A curved hatch on the tail of a machine-tool spindle is opened whenever sensors are set, and this part seals it. Coolant splashes the outside; the inside holds about 0.1 bar of air.
- Seat: the floor of a pocket, curved to a radius of 71.2 mm, 65° wide and 69.6 mm long.
- Hatch: 69 mm long and 65° wide, with 3 mm corner radii. Screwed down flush, it leaves 1.0 mm above the seat.
- Window in the seat: 52 mm long and central lengthwise. Across, it reaches 14 mm to one side of the hatch's middle and 27 mm to the other. It must stay clear.
- Four M3 screws pass through, 29° to each side of the middle and 4.5 mm from the hatch's ends.
- 300 a year, plus spares.

The hatch comes off for every sensor setting, so the seal has to be soft, dry and reusable. Closed-cell NBR foam suits that: light screws can squeeze it, coolant doesn't soak through, and the coolant's oil doesn't swell it as it would EPDM. The air inside pushes on the hatch with only 0.01 x 63 x 52 = 33 N.

The sheet is 1.5 mm thick and is squeezed to 1.0 mm, a third of its thickness. It is knife-cut flat, because most NBR foam contains PVC, which gives off hydrogen chloride under a laser. It bends into the curved seat by itself, so it needs no mould.

The outline follows the hatch. The opening is 52 mm long and 51° wide, which leaves a frame about 8.5 mm wide all round. That is enough for 3.4 mm screw holes with at least 2.6 mm of foam round them.

The window lies off centre, but I keep the opening central and wide enough to clear its farther edge. The gasket then fits either way round.

CAD program (CadQuery, mm):

```python
"""Hatch gasket. Closed-cell foam, at its free thickness."""

from math import cos, radians, sin
import cadquery as cq

CAP = {2.5: (4.5, 2, 2.9, 5), 3: (5.5, 2.5, 3.4, 6), 4: (7, 3, 4.5, 7.5),  # ISO 4762: head, key, hole, counterbore
       5: (8.5, 4, 5.5, 9.5), 6: (10, 5, 6.6, 10.5), 8: (13, 6, 9, 14.5)}
RELIEF_D = 149.4
HATCH_ANGLE = 90
HATCH_HALF = 32.5
HATCH_L = 69
HATCH_R = 3
HATCH_SCREW_HALF = 29
HATCH_SCREW_IN = 4.5
HATCH_T = 2.5
WINDOW = (41, 52, 5.5)
GASKET_T, GASKET_ROOM, GASKET_HALF = 1.5, 1, 25.5  # free, squeezed, half the angle of its opening
HATCH_SEAT = HATCH_T + GASKET_ROOM


def hatch_screws(d):
    """The drills for the hatch's screws, from the axis of the seat's curve out to the hatch's outer face."""
    drills = cq.Workplane("XY")
    for angle in (HATCH_ANGLE - HATCH_SCREW_HALF, HATCH_ANGLE + HATCH_SCREW_HALF):
        a = radians(angle)
        plane = cq.Plane(origin=(0, 0, 0), xDir=(0, 0, 1), normal=(cos(a), sin(a), 0))
        drills = drills.add(
            cq.Workplane(plane)
            .pushPoints([(HATCH_SCREW_IN, 0), (HATCH_L - HATCH_SCREW_IN, 0)])
            .circle(d / 2)
            .extrude(RELIEF_D / 2)
        )
    return drills.combine()


def hatch_shell(deep, thick, gap=0, half=HATCH_HALF):
    """The hatch's outline, longer by a gap at each end, as a piece of a tube whose bore lies so deep below the hatch's outer face."""
    return (
        cq.Workplane("XZ")
        .moveTo(RELIEF_D / 2 - deep, -gap)
        .rect(thick, HATCH_L + 2 * gap, centered=False)
        .revolve(2 * half, (0, 0, 0), (0, 1, 0))
        .edges().filter(lambda e: abs(e.Length() - thick) < 1e-6)
        .fillet(HATCH_R)
        .rotate((0, 0, 0), (0, 0, 1), HATCH_ANGLE - half)
    )


result = (
    hatch_shell(HATCH_SEAT, GASKET_T)
    .cut(hatch_shell(2 * HATCH_SEAT, 2 * HATCH_SEAT, (WINDOW[1] - HATCH_L) / 2, GASKET_HALF))
    .cut(hatch_screws(CAP[3][2]))
)
```
